Between the two ball bearings of an arm's pivot, something must hold the inner rings apart while screws at the ends of the pin clamp the whole stack. The rings' facing sides are 30.8 mm apart. They are 25 mm in the bore and 36 mm over their shoulders, and only they may be touched, since the outer rings turn with the arm. Allow 20 kN of clamping.

The pin is 24.96 mm in diameter, has a 1 mm chamfer at each end and is pushed in last, when nobody can reach the middle of the housing. The housing's bore is 52 mm. Beside each bearing a circlip takes up 2.15 mm of the gap and leaves about 45 mm open. Sixty a year, sealed from dirt.

A plain ring would do the clamping, but before the pin arrives it would drop about 6.5 mm, onto the circlips, and block the way. So this spacer has a collar, Ø51.4 × 12 mm, in the middle of its length. It rests in the 52 mm bore and holds the hole within 0.3 mm of centre. The collar fits easily in the 26.5 mm between the circlips, and the spacer goes in before them.

The ends are Ø32, so they bear on the inner rings alone and pass through the circlips. The bore is 25.3 mm, which clears the pin by 0.17 mm a side; the pin's chamfer lifts the spacer the last 0.13 mm. Under 20 kN the 300 mm² of the ends sees 66 MPa, so S235 is enough.

It is turned from bar. The ends are ground to 30.8 mm, because their length and squareness set the bearings.

CAD program (FreeCAD, mm):

```python
"""Inner spacer."""

import FreeCAD as App
import Part
from FreeCAD import Vector

PIN_D = 25
BOSS_L = 78
BOSS_RECESS = 3
PIVOT_OD, PIVOT_W = 52, 20.6  # double-row ball bearing 3205: outside diameter and width
SPACER_D = 32
SPACER_COLLAR = PIVOT_OD - 0.6
INNER_COLLAR_L = 12
SPACER_BORE, BEARING_Z = PIN_D + 0.3, (BOSS_RECESS, BOSS_L - BOSS_RECESS - PIVOT_W)
INNER_SPACER_L = BEARING_Z[1] - BEARING_Z[0] - PIVOT_W
INNER_COLLAR_Z = (INNER_SPACER_L - INNER_COLLAR_L) / 2

ring = Part.makeCylinder(SPACER_D / 2, INNER_SPACER_L)
collar = Part.makeCylinder(SPACER_COLLAR / 2, INNER_COLLAR_L, Vector(0, 0, INNER_COLLAR_Z))
ring = ring.fuse(collar).removeSplitter()
bore = Part.makeCylinder(SPACER_BORE / 2, INNER_SPACER_L + 2, Vector(0, 0, -1))
ring = ring.cut(bore).removeSplitter()

result = ring
Part.show(result)
```
